Each end of the transporter needs a support that holds two rubber contact edges ahead of the bodywork. Use the middle of the end wall's outer face as datum, at the support's mid-height. The wall is flat to x = ±1314 mm. A ledge 19 mm below the datum can carry the support.

Each contact edge is 1290 mm long, 40 mm high and 68 mm deep, on a rail 6 mm thick. Their middles are at x = ±646, and each is held by three M6 x 12 screws, at its middle and 520 mm either side. A cable in a 12 mm sleeve runs from each edge straight back through the wall at x = ±450. The deck overhangs the wall by 15 mm, and fittings stand out up to 46 mm; the support must lead them all even with the rubber crushed. If the vehicle pushes against an obstacle, up to 168 kN can arrive over a 300 mm width. Output is 24 a year.

S355 box section does this with a saw and a drill. I use 60.3 x 38.1 mm with a 6.35 mm wall, laid with the long side outward. It then leads the 46 mm fittings by 14 mm and the deck's rim by 45 mm, even with the rubber flat. At 38.1 mm high it sits on the ledge and backs almost the whole 40 mm edge.

In a hard push the top and bottom walls work as short struts: 168 kN / (2 x 6.35 x 300) = 44 MPa. The wall also gives the M6 screws the 6 mm of thread they have left after the rail, so six tapped holes in the front face are enough. Two 12 mm holes run right through at x = ±450 for the cable sleeves. The length is 2626 mm, which stays on the flat part of the wall and extends 22 mm past the contact edges. The end corners are broken by 0.4 mm.

CAD program (CadQuery, mm):

```python
"""Bumper beam. The origin is its middle, 30.2 mm ahead of the datum on the wall; x runs along the wall, y up and z outward."""

import cadquery as cq


def pair(dx, x=0.0, y=0.0):
    return [(x - dx / 2, y), (x + dx / 2, y)]


EDGE_BREAK = 0.4  # at 45 degrees, on the cut edges that a hand meets
BEAM_W, BEAM_H, BEAM_WALL, BEAM_L = 60.325, 38.1, 6.35, 2626
LEAD_HOLE = 12
EDGE_L = 1290
EDGE_SCREWS, EDGE_LEAD_X = [(-520, 0), (0, 0), (520, 0)], 450
EDGE_MID = EDGE_L / 2 + 1


def shifted(points, to):
    return [(x + to[0], y + to[1]) for x, y in points]


def around(points, centres):
    return [p for centre in centres for p in shifted(points, centre)]


BEAM_THREADS = around(EDGE_SCREWS, pair(2 * EDGE_MID))

cavity = (
    cq.Workplane("XY")
    .box(BEAM_L, BEAM_H - 2 * BEAM_WALL, BEAM_W - 2 * BEAM_WALL)
    .edges("|X")
    .fillet(1)
)

beam = (
    cq.Workplane("XY")
    .box(BEAM_L, BEAM_H, BEAM_W)
    .edges("|X")
    .fillet(BEAM_WALL + 1)
    .faces("<X or >X")
    .edges()
    .chamfer(EDGE_BREAK)
    .cut(cavity)
    .copyWorkplane(cq.Workplane("XY", origin=(0, 0, BEAM_W / 2)))
    .pushPoints(BEAM_THREADS)
    .hole(6, BEAM_WALL)
    .pushPoints(pair(2 * EDGE_LEAD_X))
    .hole(LEAD_HOLE, BEAM_W)
)

result = beam
```
